- 60 a year. The part closes the front of a machine cabinet and carries two recessed boxes.
- Opening: 840 wide between posts, 348 high between rails. Datum: its centre, on the frame's front face.
- Both rails have an 8 mm slot facing the opening, 20 behind the front face.
- Air box: clear opening 182 × 216, corners 12, centred at (−282, −3).
- Control box: clear opening 215 × 259, corners 20, centred at (270, −3).
- The boxes are welded on behind, and weigh about 4 kg with their contents.
- No screw may show at the front. The cabinet's sides are open during fitting.
- The front is seen by customers and wiped clean.

A wide, visible cover with two cut-outs suits laser-cut and bent sheet: 1.5 mm DC01, powder coated with its boxes welded on. At 60 a year a press tool would not pay.

All four edges are bent back by 30 mm. They stiffen the sheet and hide the fixing: two 5.5 mm holes in each of the top and bottom edges, at x ±90, meet the rail slots 20 mm behind the front. An M5 button head there ends about 25 mm back, so it lies fully on the flange. The screws are reached from inside, through the cabinet's open sides.

The panel is 837 mm wide, which leaves 1.5 mm at each post. It is 347 mm high and stands on the lower rail. A 1 mm shim fills the gap at the top, so tightening the screws doesn't pull the flange out of shape.

The part in CadQuery (millimetres):

```python
"""Front panel."""

import math
import cadquery as cq

CLEARANCE = {3: 3.4, 4: 4.5, 5: 5.5, 6: 6.6, 8: 9}
SHEET = 1.5


def flange(plane, centre, edge, side, width, height, thickness=SHEET, ears=0.0):
    """A leg bent square, downward, at a radius of one thickness. edge: from the centre to the sharp outside edge; ears widen the leg beyond its bend."""
    reach = 2 * thickness
    axis = edge - reach
    diagonal = math.sqrt(0.5)
    bend = (
        cq.Workplane(plane, origin=centre)
        .moveTo(side * axis, 0)
        .threePointArc((side * (axis + reach * diagonal), reach * (diagonal - 1)), (side * edge, -reach))
        .lineTo(side * (edge - thickness), -reach)
        .threePointArc((side * (axis + thickness * diagonal), thickness * diagonal - reach), (side * axis, -thickness))
        .close()
        .extrude(width / 2, both=True)
    )
    leg = (
        cq.Workplane(plane, origin=centre)
        .center(side * (edge - thickness / 2), -(reach + height) / 2)
        .rect(thickness, height - reach)
        .extrude(width / 2 + ears, both=True)
    )
    return bend.union(leg)


def pan(width, height, depth, centre=(0, 0, 0), thickness=SHEET):
    """A sheet with its outer face on z = 0 and all four edges bent downward."""
    inner_w, inner_h = width - 4 * thickness, height - 4 * thickness
    body = cq.Workplane("XY", origin=centre).rect(inner_w, inner_h).extrude(-thickness)
    for side in (1, -1):
        body = body.union(flange("XZ", centre, width / 2, side, inner_h, depth, thickness, ears=thickness - 0.3))
        body = body.union(flange("YZ", centre, height / 2, side, inner_w, depth, thickness, ears=thickness - 0.3))
    return body


WIDTH = 1000
FRAME_Z0, FRAME_Z1 = 100, 608
CELL = 40  # stock 40 x 80 profile with 8 mm slots
HALF_LONG = WIDTH / 2 - 2 * CELL
OPENING_Z0, OPENING_Z1 = FRAME_Z0 + 2 * CELL, FRAME_Z1 - 2 * CELL
OPENING_Z, OPENING_H = (OPENING_Z0 + OPENING_Z1) / 2, OPENING_Z1 - OPENING_Z0
PANEL_GAP, PANEL_FLANGE, PANEL_SCREW_X = 1.5, 30, 90
PANEL_SHIM = 1  # the panel stands on the lower rail, and is shimmed to the upper one
PANEL_H = OPENING_H - PANEL_SHIM
AIR_RECESS = (-282, 351, 182, 216, 12)  # x, centre's height above the ground, width, height, corner
CONTROL_RECESS = (270, 351, 215, 259, 20)

panel = pan(2 * (HALF_LONG - PANEL_GAP), PANEL_H, PANEL_FLANGE, (0, -PANEL_SHIM / 2, 0))

for x, z, width, height, corner in (AIR_RECESS, CONTROL_RECESS):
    opening = (
        cq.Workplane("XY", origin=(x, z - OPENING_Z, 0))
        .rect(width, height)
        .extrude(SHEET, both=True)
        .edges("|Z")
        .fillet(corner)
    )
    panel = panel.cut(opening)

screw_holes = (
    cq.Workplane("XZ")
    .pushPoints([(-PANEL_SCREW_X, -CELL / 2), (PANEL_SCREW_X, -CELL / 2)])
    .circle(CLEARANCE[5] / 2)
    .extrude(PANEL_H, both=True)
)
panel = panel.cut(screw_holes)

result = panel
```
